- Eighty-four of these sheets form a servo rotor's core, 42 mm long, pressed on its shaft as one pack: 840,000 a year.
- Datum: the axis; 90° at the shaft's keyway.
- Shaft: seat 14.05 mm, keyway 4 wide with its floor 5.8 from the axis.
- Magnets: eight arcs round the front half of the core and eight round the rear half, inside radius 12.85, neighbours 1.4 mm apart. Each must be held in place while its glue sets.
- To smooth the torque, the rear row must stand 7.5° round from the front row. The tooling budget is for one sheet only.
- Torque 3.05 N m peak, 5000 rpm, about 120 °C.
- The sheets must be lined up before pressing.

One blank has to make both halves of a stepped rotor. I put the eight ribs that place the magnets 3.75° off the symmetrical position to the tab. Turned over about the tab, the same sheet has them 3.75° off the other way, and the rows stand 7.5° apart.

The sheet is 0.5 mm M400-50A from a progressive die. It is 25.6 mm across, which leaves a 0.05 mm bed of glue under the magnets. The ribs are 1.2 mm wide and 0.6 high: 0.1 mm of room on each side of a magnet.

The bore is 14 ± 0.025 mm, so on a seat of 14.05 mm the sheets grip by 0.025 to 0.075 mm, and this carries the torque. A tab 3.8 mm wide runs in the keyway with 0.2 mm of play. It sets the angle.

Eight 2 mm holes on radius 9.5 take the pins that line up the pack. They fall on each other when a sheet is turned over.

The model, in CadQuery:

```python
"""Rotor lamination. The keepers stand half the skew off the symmetrical position to the tab, so that the rear half of the stack, turned over, is skewed to the front half."""

import cadquery as cq

SHEET_T = 0.5
POLES = 8
SKEW = 7.5  # between the two rows of magnets: half a period of the cogging torque
CORE_D, CORE_BORE = 25.6, 14
KEEPER_W, KEEPER_H = 1.2, 0.6  # ribs that place the magnets
CORE_HOLE, CORE_HOLE_AT = 2, 9.5
CORE_KEY_FLOOR = 5.8
TAB_PLAY, TAB_CLEAR = 0.2, 0.15  # across the tab, and at its tip
KEY_W = 4

keeper = (
    cq.Workplane("XY")
    .box(2 * KEEPER_H, KEEPER_W, SHEET_T, centered=(True, True, False))
    .edges("|Z")
    .fillet(0.25)
)
keepers = (
    cq.Workplane("XY")
    .polarArray(CORE_D / 2, 180 / POLES + SKEW / 2, 360, POLES)
    .eachpoint(keeper.val())
)
bore = cq.Workplane("XY").circle(CORE_BORE / 2).extrude(SHEET_T)
tab = (
    cq.Workplane("XY")
    .box(KEY_W - TAB_PLAY, 2, SHEET_T, centered=(True, False, False))
    .edges("|Z")
    .fillet(0.25)
    .translate((0, CORE_KEY_FLOOR + TAB_CLEAR, 0))
)
holes = (
    cq.Workplane("XY")
    .polarArray(CORE_HOLE_AT, 0, 360, POLES)
    .circle(CORE_HOLE / 2)
    .extrude(SHEET_T)
)

sheet = (
    cq.Workplane("XY")
    .circle(CORE_D / 2)
    .extrude(SHEET_T)
    .union(keepers)
    .cut(bore)
    .union(tab)
    .cut(holes)
)

result = sheet
```
